Each rear flank of a folding drone has a small opening through which a camera watches for obstacles; this part closes it, hides the camera and carries it from behind. From the middle of the opening, on the skin, the opening measures 6.6 mm fore and aft by 5.6 mm high with 0.8 mm corners, and its edges run straight across the body, while the skin there is upright and turned 26.6° from the fore-and-aft line, facing outward and forward. The camera weighs 0.25 g and has a 4.4 mm barrel square to the skin, the part may reach 2 mm inward, and 60,000 a year are needed for the left and right sides together.

The camera has to see through the part, so it is clear polycarbonate with a tint, injection moulded.

The pane is 1.2 mm thick, with parallel faces that follow the skin's 26.6° angle. Its outer face lies 0.15 mm below the skin, out of the way of scratches. The flat back gives the 4.4 mm barrel a square seat to be glued to.

The edges do not stand square to the faces. They run across the body like the opening's, with 0.03 mm play on each side, so the pane pushes straight in from outside.

Top and bottom halves are alike. Turned over, the same pane fits the other flank, and one mould serves both sides.

The model, in OpenSCAD:

```openscad
// Ear window.

$fn = 96;

SIDE = [[18, 31.7], [30, 33.4], [49, 39], [59, 44]];  // y, x of the right flank
EAR_WINDOW = [51, 57.6, 51.8, 5.6];  // y0, y1, z, high

less = 0.03;
radius = 0.8;
outer = -0.15;  // faces of the pane, from the flank plane
inner = -1.35;
reach = 8;

// The direction facing outward from the upright plane through the ends of a window in the right flank.
function flank_angle(window) =
    atan2(lookup(window[0], SIDE) - lookup(window[1], SIDE), window[1] - window[0]);

module window_outline(window, less = 0, radius = 0) {
    offset(r = radius)
        square([window[1] - window[0] - 2 * (less + radius),
                window[3] - 2 * (less + radius)], center = true);
}

module pane(window) {
    intersection() {
        // outlines in y and z, heights along x
        rotate([90, 0, 90])
            linear_extrude(height = 2 * reach, center = true)
                window_outline(window, less, radius);
        rotate([0, 0, flank_angle(window)])
            translate([inner, -reach, -reach])
                cube([outer - inner, 2 * reach, 2 * reach]);
    }
}

pane(EAR_WINDOW);
```
